Two of these uprights stand at the back of a welded mild steel vehicle frame, left and right, 100 a year in all. Each fills the 416 mm between the floor plate and a top rail.

Heights are from the floor plate. The back panel and a corner cover, both 1.5 mm sheet, meet in front of the post's centre line. Each is held by M5 screws 10 mm from that line, at 37 and 294 mm. Both come off for service, and nobody can reach behind the post.

On the outboard side, 20 mm from the same line, a sheet pocket for a scanner is held by two M4 screws at 337 and 377 mm, 20 mm in from the back panel's inner face. A small shelf for the 250 g scanner is welded on below it.

The robot arm on the rails can press down with about 900 N on one side.

Load doesn't decide much here. Square tube of 40 × 40 × 3 mm has about 430 mm² of steel, so 900 N gives some 2 MPa. The fixings set the section: a 40 mm face takes two columns of screws 20 mm apart, and puts its flank exactly where the scanner pocket needs it. In S235 it is sawn to 416 mm and welded in.

A 3 mm wall is thin for M5 threads that are used at every service, and the back can't be reached for a nut. So the rear face has four countersunk holes for blind rivet nuts, whose heads lie flush under the panels.

The pocket is rarely removed, so its two M4 threads are tapped straight into the wall, with about four turns each. They are in both flanks. That costs two more holes, but the same post then fits left and right.

The model, in CadQuery:

```python
"""Rear post."""

import cadquery as cq

SIDES = (-1, 1)
RIVET_NUT_D, RIVET_NUT_HEAD, RIVET_NUT_L = 7, 8, 10  # M5 with a small countersunk head, as long as it is once set
DECK_Z = 572
DECK_T = 8
FRAME_TOP = DECK_Z - DECK_T
FLOOR_Z = 100
FLOOR_T = 8
FLOOR_TOP = FLOOR_Z + FLOOR_T
POST = 40
TUBE_WALL = 3
TUBE_R = 4
END_POST_L = FRAME_TOP - POST - FLOOR_TOP
SCREW_OFF = 10
REAR_SCREW_Z = (145, 402)
POCKET_SCREW_Z = (445, 485)


def box_tube(width, length):
    """Steel tube along z."""
    inside = (
        cq.Workplane("XY")
        .rect(width - 2 * TUBE_WALL, POST - 2 * TUBE_WALL)
        .extrude(length)
        .edges("|Z")
        .fillet(TUBE_R - TUBE_WALL)
    )
    return cq.Workplane("XY").rect(width, POST).extrude(length).edges("|Z").fillet(TUBE_R).cut(inside)


REAR_POST_NUTS = [(side * SCREW_OFF, z - FLOOR_TOP) for side in SIDES for z in REAR_SCREW_Z]
REAR_POST_THREADS = [(0, z - FLOOR_TOP) for z in POCKET_SCREW_Z]  # in both flanks, so that one post serves either side


def make_rear_post():
    return (
        box_tube(POST, END_POST_L)
        .copyWorkplane(cq.Workplane("XZ", origin=(0, -POST / 2, 0)))
        .pushPoints(REAR_POST_NUTS)
        .cskHole(RIVET_NUT_D, RIVET_NUT_HEAD, 90, depth=RIVET_NUT_L)
        .copyWorkplane(cq.Workplane("YZ", origin=(POST / 2, 0, 0)))
        .pushPoints(REAR_POST_THREADS)
        .hole(4)
    )


result = make_rear_post()
```
